On top of a video robot's head bracket sits a single-board computer, and this part houses it. A separate lid closes it from above. Origin: on the bracket's top, midway between the mast's two tubes; y points to the monitor, and the top reaches from y = -24 to 34.

- Bracket: M3 threads at (±22, 27) and (±10, -18).
- Computer: 85 x 56 mm, holes 58 x 49 mm apart, 17.4 mm high with its sockets. USB plugs leave at -x, and so does the 4 mm video lead, near y = 17. It gives off 7 W.
- A 30 x 30 x 7 mm fan hangs from the lid above the heat sink, which is 8.4 mm high from the board's underside.
- Leads rise from below at x = 44, y = -5 to 7, out of the right tube, and near (-9, 15), for a status lamp and the emergency button.
- A blue light bar, 28 x 9 mm, shows to the rear.
- An emergency button on the lid at (0, 33) is struck downward with 20 N.
- The monitor's back is at y = 40.
- 12 a year, white.

A thin box with posts, and with openings in three walls and the floor, suits sintered PA12: no mould, no supports, and it takes white paint.

It measures 100 x 87 mm and is 22.5 mm high, with 2 mm walls. The computer stands on 4.5 mm posts with melted-in M2.5 inserts, so its sockets end at 21.9 mm, just under the lid. The fan reaches down to 15.5 mm and clears the heat sink at 12.9 mm.

The front wall ends at y = 33, right under the button. The blow goes down through that wall instead of bending the lid, and 7 mm remain to the monitor.

Two of the bracket's screws lie under the computer, so all four are countersunk into the floor. The left wall is open over 46 mm for the USB plugs and the video lead. Eight slots in the right wall let the fan's air out. Two openings in the floor pass the leads, and a window in the rear wall takes the light bar. Corner posts with M3 inserts hold the lid.

The model, in CadQuery:

```python
"""Computer box."""

import cadquery as cq

RIGHT_LEADS_X = 44
BOX_HALF = 50
BOX_Y = (-54, 33)
BOX_H = 22.5
BOX_WALL = 2
BOX_SCREWS = ((-22, 27), (22, 27), (-10, -18), (10, -18))
LID_SCREWS = [(x, y) for x in (-44.5, 44.5) for y in (-49, 28)]
BLUE_LAMP, BLUE_LAMP_AT = (28, 9), (26, 13)
COMPUTER_AT = (-2.5, -16)
COMPUTER_Z = 4.5
COMPUTER_HOLES = [(COMPUTER_AT[0] + 10 + x, COMPUTER_AT[1] + y) for x in (-29, 29) for y in (-24.5, 24.5)]  # Raspberry Pi, 58 x 49
CLEAR = {2.5: 2.9, 3: 3.4, 4: 4.5, 5: 5.5, 6: 6.6}
INSERT_L = {2.5: 4, 3: 4, 4: 6}
SINK_D = 6.72  # ISO 10642 M3


def block(xs, ys, zs):
    """A box between two values along each axis."""
    spans = (xs, ys, zs)
    return (
        cq.Workplane("XY")
        .box(*(s[1] - s[0] for s in spans), centered=False)
        .translate(tuple(s[0] for s in spans))
    )


def level(z):
    """A horizontal workplane at a height."""
    return cq.Workplane("XY", origin=(0, 0, z))


def both(half):
    return -half, half


box = block(both(BOX_HALF), BOX_Y, (0, BOX_H)).edges("|Z").fillet(3)
box = box.cut(block(both(BOX_HALF - BOX_WALL), (BOX_Y[0] + BOX_WALL, BOX_Y[1] - BOX_WALL), (BOX_WALL, BOX_H)))

box = box.union(level(BOX_WALL).pushPoints(LID_SCREWS).rect(8, 8).extrude(BOX_H - BOX_WALL))
# The seats of the heat-set inserts, and room for the screws' tips behind them
box = (
    box.copyWorkplane(level(BOX_H))
    .pushPoints(LID_SCREWS)
    .hole(3 + 1, INSERT_L[3] + 0.5)
    .copyWorkplane(level(BOX_H))
    .pushPoints(LID_SCREWS)
    .hole(CLEAR[3], 7)
)

box = box.union(level(0).pushPoints(COMPUTER_HOLES).circle(6.5 / 2).extrude(COMPUTER_Z))
box = box.cut(level(0).pushPoints(COMPUTER_HOLES).circle(3.5 / 2).extrude(COMPUTER_Z))

box = (
    box.copyWorkplane(level(BOX_WALL))
    .pushPoints(BOX_SCREWS)
    .cskHole(CLEAR[3], SINK_D, 90)  # sunk, as two lie under the computer
)

box = box.cut(block((RIGHT_LEADS_X - 3.5, RIGHT_LEADS_X + 3.5), (-9, 10), (0, BOX_WALL)))  # leads from the right tube
box = box.cut(block((-17, -2), (12, 18.5), (0, BOX_WALL)))  # leads of the status lamp and the stop button
box = box.cut(block((-BOX_HALF, BOX_WALL - BOX_HALF), (-23, 23), (COMPUTER_Z + 1, BOX_H)))  # USB sockets, video lead
box = box.cut(
    cq.Workplane("XY", origin=(BLUE_LAMP_AT[0], BOX_Y[0], BLUE_LAMP_AT[1]))
    .box(BLUE_LAMP[0], 2 * BOX_WALL, BLUE_LAMP[1])
)
box = box.cut(
    cq.Workplane("XY", origin=(BOX_HALF, COMPUTER_AT[1], BOX_H / 2 + 1))  # vents
    .rarray(1, 6, 1, 8)
    .box(2 * BOX_WALL, 2.5, 12)
)

result = box
```
